Cover the front of a surgical robot's head, 20 a year, with a shell that draws off forward for service. Measure forward and down from the centre of the arm's tool flange. A rear shell, 104 mm wide and reaching 183 mm down, begins at 62 forward. M3 threads await at 56 forward, 24 either side, in a plate's top face at 0, and from below at 95 forward, 14 either side, 178 down, above the 2 mm lip of a floor. The plate is 64 mm wide and 12 mm thick, and reaches 90 forward. The floor stays on the head and fills the middle of the underside, 59.4 mm wide, from 90.7 forward back into the rear shell. Inside are a warm circuit board and a camera reaching 159 forward and 178 down, which looks out between two lamps through a 52 × 24 mm pane underneath, 112 forward. Arms pass out at both sides, 64 to 102 forward and 19 to 57 down. Two microscopes in noses look from either side, 31° off vertical, at a point 70 forward and 250 down. The noses are 28 × 32 mm at their tips, 90 mm from that point, and widen to 38 × 56 mm at 160 mm from it. The front shows a 76 × 77 mm panel, 165 down, and an upright 86 × 6 mm light, 69 down.

Curved all over and wanted twenty times a year, this shell is printed in PA12 powder, then sanded and painted. Printing needs neither mould nor draft, and a 3 mm wall, which thins to about 2.3 mm at the step in the underside, 152 forward, stands handling.

Everything that passes through the sides or the bottom gets an opening that runs out at the back edge, so the shell slides off forward without touching arms or microscopes. The side windows reach 10 mm further forward than the arms. Two slanted notches in the underside follow the lines of sight.

Four screws hold it: two through a 4 mm lug on top of the plate, and two from below, which clamp the lip as well. The front wall is 4 mm thick, so the panel can lie in a 2 mm recess with 2 mm left behind it. The pane has its own recess with a ledge. Twenty-eight holes of 3.6 mm in each side let the board's heat out. The top rises to 66 mm above the flange.

The part in CadQuery (millimetres):

```python
"""Front shell."""

import math
import cadquery as cq

CLEAR = {2: 2.4, 2.5: 2.9, 3: 3.4, 4: 4.5, 5: 5.5, 6: 6.6, 8: 9, 10: 11}  # ISO 273, medium
LIGHT_L, LIGHT_W, LIGHT_T = 86, 6, 5
HEAD_FRONT = -196
HEAD_SPLIT = -62
BELLY = -183
SHELL = 3
FRONT_ROWS = [(HEAD_FRONT, 43, -207, 18, 24, 10), (-193, 49, -210, 23, 27, 15), (-186, 52, -211, 28, 28, 19), (-170, 52, -209, 37, 28, 23),
              (-158, 52, -198, 44, 27, 26), (-146, 52, -185, 51, 26, 28), (-124, 52, BELLY, 62, 26, 30), (-95, 52, BELLY, 66, 26, 30),
              (-74, 52, BELLY, 63, 26, 30), (HEAD_SPLIT, 52, BELLY, 50, 26, 30)]
POD_ROWS = [(90, 14, -16, 16, 11, 11), (112, 16.5, -21, 21, 13, 13), (160, 19, -28, 28, 14, 14), (215, 20.5, -33, 33, 12, 12), (284, 20.5, -33, 33, 10, 10)]
NEEDLE_Y = -70
FOCUS_Z = -250
POD_TILT = 31
SIDE_WINDOW = (-112, -68, -17)
SIDE_VENTS = (-148, -38)
BELLY_SLOT = (60, -91, 15)
POD_GAP, SIGHT_WAY = 1, 60  # each pod's notch goes on along the line of sight to this station
PANE, PANE_Y, PANE_T, PANE_LEDGE = (52, 24), -112, 2, 1.5  # the overview camera and the lamps look out here
PANEL_W, PANEL_H, PANEL_R, PANEL_T, PANEL_Z, HEAD_LIGHT = 76, 77, 22, 2, -165, -69
PLATE_W = 64
LUG_T, LUG_SCREWS, LUG_Y = 4, 48, -56  # the front shell's lug on the head plate
SPINE_Y = -91
SPINE_T = 8
BELLY_SCREWS = 28


def block(xs, ys, zs):
    return cq.Workplane().box(*(abs(b - a) for a, b in (xs, ys, zs))).translate((sum(xs) / 2, sum(ys) / 2, sum(zs) / 2))


def even(rows, count):
    """Rows at even steps, on curves that pass through the given ones and never overshoot them."""
    steps = [math.hypot(b[0] - a[0], max(abs(v - u) for u, v in zip(a[1:4], b[1:4]))) for a, b in zip(rows, rows[1:])]
    rates = [[(v - u) / h for u, v in zip(a, b)] for a, b, h in zip(rows, rows[1:], steps)]
    slopes = [rates[0], *([2 * p * q / (p + q) if p * q > 0 else 0 for p, q in zip(a, b)] for a, b in zip(rates, rates[1:])), rates[-1]]
    out = []
    for i in range(count):
        s, k = i * sum(steps) / (count - 1), 0
        while k < len(steps) - 1 and s > steps[k]:
            s, k = s - steps[k], k + 1
        t, h = s / steps[k], steps[k]
        out.append([(1 + 2 * t) * (1 - t) ** 2 * a + t * (1 - t) ** 2 * h * p + t * t * (3 - 2 * t) * b + t * t * (t - 1) * h * q
                    for a, b, p, q in zip(rows[k], rows[k + 1], slopes[k], slopes[k + 1])])
    return out


def section(station, half, low, high, r_low, r_high, plane):
    """A rounded outline across the plane's z, at a station along it."""
    return (
        cq.Workplane(plane).workplane(offset=station)
        .moveTo(-half + r_low, low)
        .lineTo(half - r_low, low).tangentArcPoint((r_low, r_low))
        .lineTo(half, high - r_high).tangentArcPoint((-r_high, r_high))
        .lineTo(-half + r_high, high).tangentArcPoint((-r_high, -r_high))
        .lineTo(-half, low + r_low).tangentArcPoint((r_low, -r_low))
        .close()
    )


def flowing(rows, plane, count=20):
    """A smooth body through rounded sections along the plane's z."""
    return cq.Workplane(obj=cq.Solid.makeLoft([section(*row, plane).val() for row in even(rows, count)]))


def hollow(rows, wall, first, last):
    """The rows of the room inside a body, from station first to station last."""
    out = []
    for k, (station, half, low, high, r_low, r_high) in enumerate(rows):
        a, b = rows[max(k - 1, 0)], rows[min(k + 1, len(rows) - 1)]
        thick = [wall * min(math.hypot(1, (b[i] - a[i]) / (b[0] - a[0])), 1.7) for i in (1, 2, 3)]
        out.append((station, half - thick[0], low + thick[1], high - thick[2], r_low - wall, r_high - wall))
    return [(first, *out[0][1:]), *(row for row in out[1:-1] if first + 1 < row[0] < last - 1), (last, *out[-1][1:])]


def rounded(width, depth, radius, z):
    return section(z, width / 2, -depth / 2, depth / 2, radius, radius, "XY")


HEAD_PLANE = cq.Plane((0, 0, 0), (-1, 0, 0), (0, 1, 0))
FOCUS = (0, NEEDLE_Y, FOCUS_Z)


def facing(x, y, z):
    """A place that looks toward the head's front."""
    return cq.Plane((x, y, z), (1, 0, 0), (0, -1, 0))


def pod_plane(side):
    """Along a microscope's line of sight, from the point that both look at; x points outward and down."""
    s, c = math.sin(math.radians(POD_TILT)), math.cos(math.radians(POD_TILT))
    return cq.Plane(FOCUS, (side * c, 0, -s), (side * s, 0, c))


def open_belly(body):
    """Cuts the slot for the floor, and the notches in which the pods' noses lie. These go on into the slot, so that no wall stands before the microscopes."""
    width, back, front = BELLY_SLOT
    body = body.cut(section(BELLY - 1, width / 2, back, front, 4, 4, "XY").extrude(2 * SHELL))
    rows = [(SIGHT_WAY, *POD_ROWS[0][1:]), *even(POD_ROWS, 12)[:5]]
    for side in (-1, 1):
        wires = [section(station, half + POD_GAP, low - POD_GAP, high + POD_GAP, r + POD_GAP, r + POD_GAP, pod_plane(side)).val()
                 for station, half, low, high, r, _ in rows]
        body = body.cut(cq.Workplane(obj=cq.Solid.makeLoft(wires, True)))
    return body


def panel_outline(grow, y):
    return section(0, PANEL_W / 2 + grow, -PANEL_H / 2 - grow, PANEL_H / 2 + grow, PANEL_R + grow, PANEL_R + grow, facing(0, y, PANEL_Z))


front, low, high = SIDE_WINDOW
lug = block((-PLATE_W / 2, PLATE_W / 2), (HEAD_SPLIT - 2, LUG_Y + 5), (0, LUG_T)).edges("|Z and >Y").fillet(5)
lug_holes = cq.Workplane("XY").pushPoints([(side * LUG_SCREWS / 2, LUG_Y) for side in (-1, 1)]).circle((CLEAR[3] + 0.4) / 2).extrude(LUG_T)
window = block((-60, 60), (front, HEAD_SPLIT + 1), (low, high)).edges("|X and <Y").fillet(12)
vents = cq.Workplane("YZ", origin=(0, *SIDE_VENTS)).rarray(9, 10, 4, 7).circle(1.8).extrude(60, both=True)
light_slot = (
    cq.Workplane(facing(0, HEAD_FRONT, HEAD_LIGHT))
    .slot2D(LIGHT_L + 0.5, LIGHT_W + 0.24, 90)  # filed to fit when the print is sanded
    .extrude(LIGHT_T, both=True)
)
pane_seat = rounded(*(size + 0.6 for size in PANE), 5, BELLY - 2).extrude(PANE_T + 2).translate((0, PANE_Y, 0))
pane_opening = rounded(*(size - 2 * PANE_LEDGE for size in PANE), 4, BELLY).extrude(2 * SHELL).translate((0, PANE_Y, 0))
belly_holes = (
    cq.Workplane("XY", origin=(0, 0, BELLY - 1))
    .pushPoints([(side * BELLY_SCREWS / 2, SPINE_Y - SPINE_T / 2) for side in (-1, 1)])
    .circle(CLEAR[3] / 2)
    .extrude(SHELL + 2)
)

shell = (
    flowing(FRONT_ROWS, HEAD_PLANE, 24)
    .cut(flowing(hollow(FRONT_ROWS, SHELL, HEAD_FRONT + 4, HEAD_SPLIT - SHELL), HEAD_PLANE))
    .cut(section(HEAD_SPLIT + 1, 47.5, BELLY + 4.5, -4, 22, 8, HEAD_PLANE).extrude(-SHELL - 3))
    .cut(block((-PLATE_W / 2 - 0.5, PLATE_W / 2 + 0.5), (HEAD_SPLIT - 6, HEAD_SPLIT + 1), (-10, 0.5)))
    .union(lug)
    .cut(lug_holes)
    .cut(window)
)
shell = (
    open_belly(shell)
    .cut(vents)
    .cut(panel_outline(0.3, HEAD_FRONT + PANEL_T).extrude(4))
    .cut(light_slot)
    .cut(pane_seat)
    .cut(pane_opening)
    .cut(belly_holes)
)

result = shell
```
